Four of these carry the heated chamber of a vacuum oven on the cabinet floor. Chamber, heaters and load weigh about 90 kg.

Datum: the axis of the levelling foot's stud, which lies in the plane of the chamber's side, and the top of the floor sheet.

- Hold the chamber by its side, 6 mm stainless plate, which is flat from 75 mm above the floor. A heater starts at 93 mm.
- Clear an M8 nut on the datum axis, 16 mm across its corners, and the stud in it, 19 mm high.
- Use two M5 threads in the floor, 18 mm outward and 25 mm to front and rear. In front, screws with 15 mm washers clamp the part. At the rear it must slide under 8 mm bushes with 14 mm heads, which leave 2.3 mm of height.
- From cold to 220 °C the chamber grows 1.4 mm lengthwise between supports and 0.5 mm outward at each side.
- Insulation leaves 5 mm beside the chamber from 40 mm up; below that there is 38 mm.
- One part for all four places, 1600 a year.

Each support takes about 90 × 9.81 / 4 ≈ 220 N and must give way as the chamber grows. It is an angle of 2 mm 304, laser-cut and bent, 80 mm long, 87 mm high, with a 32 mm foot.

A 26 mm gap splits the upright into two legs of 27 mm, which stand astride the nut. The weight so comes down beside the levelling foot and hardly bends the floor. The legs overlap the chamber's flat side by 12 mm for the weld and end 6 mm below the heater.

As the chamber widens, the legs bend. Taken as held firmly at both ends, they see 3 × 190,000 × 2 × 0.53 / 73² ≈ 113 MPa. Legs of 3 mm would see half as much again.

The foot has two slots, 9 × 15 mm, lengthwise. An 8 mm bush can travel 3.5 mm either way in them, more than the 1.4 mm of growth, and the 2 mm foot stays free under its head. In front, the same slots let the chamber be set before the washers clamp it.

The model, in OpenSCAD:

```openscad
// Support.

$fn = 96;

THICK = 2;
SUPPORT_H = 87;
SUPPORT_FOOT = 32;
SUPPORT_LONG = 80;
SUPPORT_SLOTS = [[18, -25], [18, 25]];
SLIDE = 3;
BUSH_D = 8;
eps = 0.01;

function arc(c, r, start, end, n = $fn / 4) =
    [for (i = [0:n]) let (a = start + (end - start) * i / n) c + r * [cos(a), sin(a)]];

// Sheet bent along the Y axis, with r as the inner radius of the bend.
module folded(h, foot, t, long, r) {
    c = [r + t, r + t];
    rotate([90, 0, 0])
        linear_extrude(long, center = true)
            polygon(concat(
                [[0, h]],
                arc(c, r + t, 180, 270),
                [[foot, 0], [foot, t]],
                arc(c, r, 270, 180),
                [[t, h]]
            ));
}

// Slot along Y, rounded at both ends.
module slot(length, d) {
    hull()
        for (y = [-length / 2, length / 2])
            translate([0, y]) circle(d = d);
}

difference() {
    folded(SUPPORT_H, SUPPORT_FOOT, THICK, SUPPORT_LONG, THICK);

    translate([-eps, -13, -eps])
        cube([11 + eps, 26, SUPPORT_H + 2 * eps]);

    for (p = SUPPORT_SLOTS)
        translate([p[0], p[1], -eps])
            linear_extrude(THICK + 2 * eps)
                slot(2 * SLIDE, BUSH_D + 1);
}
```
